Three air pistons in line push a spindle's drawbar to free the tool. We need the foremost, which passes on the force of all three, 5.3 kN at 6 bar. Measure from the drawbar's tail face, which has a 3 mm hole in its centre. At rest stay 1 mm off it, because it spins at 25,000 rpm. The cylinder has a 63 mm bore, closed at 34.5, and its floor, from 1 to 18, has a 16.2 hole for you. The next piston's rod, 15.9 across, ends at 33 when at rest; it pushes on yours and brings the air through its slotted tip. Six springs on a 20 radius seat at 3 and must be 25.5 long at rest. With only 250 N they return all three pistons. The stroke is 10.5. A little of the air should go down the drawbar to blow the tool socket clean. 300 a year.

Springs and gap fix the lengths. The disc's underside lies at 28.5, and a rod of 27.5 mm ends 1 mm short of the drawbar. The disc is 6 thick and rests against the cylinder's closed end. A dish in its top, 57 across and 1.5 deep, receives the next rod and lets air spread over the face at once.

The rod is 15.9 mm with a 4 mm bore, so the full force gives 5,300 / 186 = 28 MPa. The disc carries its own 1.75 kN at about 14 mm from the rod; as a plain cantilever, 4.5 thick, it sees at most 1,750 × 14 / 169 = 145 MPa.

Its O-ring, of 2 mm cord, is squeezed by only 0.25, to keep friction low for the weak return springs. At the tip the bore narrows to a 1.5 mm jet. With a seventh of the bore's area, it cleans the socket without draining the cylinder.

All of it is round, so it is turned, from 6061-T6, and hard anodised against wear.

CAD program (OpenSCAD, mm):

```openscad
// Ram piston. Its jet passes some of the release air down the drawbar, to blow the socket clean.
// Heights are from the disc's underside, which at rest lies 28.5 above the drawbar's tail face.

$fn = 96;
eps = 0.01;

PASSAGE_D = 4;
BIG_SEAL_WIDTH = 2.7;
PLAY = 0.1;
JET_D = 1.5;
DRAW_STROKE = 8.5;
BORE = 63;
LINER_SPIGOT = 2;
PISTON_H = 6;
PISTON_DISH = 1.5;
DISH_D = 57;
RAM_D = 16;
RAM_GAP = 1;
FLOAT = 1;
STROKE = FLOAT + RAM_GAP + DRAW_STROKE;
BORE_H = LINER_SPIGOT + STROKE + PISTON_H;
FLOOR_H = 15;
RAM_ROD = FLOOR_H + BORE_H - PISTON_H;
JET_L = 3;
PISTON_SEAL_DEPTH = 1.75;  // a light squeeze, so that the springs return the pistons
PISTON_SEAL_H = (PISTON_H - BIG_SEAL_WIDTH) / 2;


// A round piece from its outside, as [diameter, height], rising.
module turned(outside)
    rotate_extrude()
        polygon([
            [0, outside[0][1]],
            for (p = outside) [p[0] / 2, p[1]],
            [0, outside[len(outside) - 1][1]]
        ]);

// A plain diameter with both ends chamfered.
function outer(d, z0, z1, c = 0.3) =
    [[d - 2 * c, z0], [d, z0 + c], [d, z1 - c], [d - 2 * c, z1]];

module groove(d0, d1, z, width)
    rotate_extrude()
        translate([d0 / 2, z])
            square([(d1 - d0) / 2, width]);

// Length of a 140 degree drill point.
function point(d) = d / 2 * tan(20);

// Blind hole down from z0, at full diameter to z1.
module drilled(d, z0, z1)
    turned([[0, z1 - point(d)], [d, z1], [d, z0 + eps]]);

function piston_out(rod) = concat(
    [[RAM_D - PLAY - 1, -rod], [RAM_D - PLAY, 1 - rod], [RAM_D - PLAY, 0]],
    outer(BORE - 2 * PLAY, 0, PISTON_H, 0.6)
);

module piston_of(rod)
    difference() {
        turned(piston_out(rod));
        groove(BORE - 2 * PISTON_SEAL_DEPTH, BORE, PISTON_SEAL_H, BIG_SEAL_WIDTH);
        translate([0, 0, PISTON_H - PISTON_DISH])
            cylinder(d = DISH_D, h = PISTON_DISH + eps);
    }

difference() {
    piston_of(RAM_ROD);
    drilled(PASSAGE_D, PISTON_H, JET_L - RAM_ROD);
    translate([0, 0, -RAM_ROD - eps])
        cylinder(d = JET_D, h = RAM_ROD + eps);
}
```
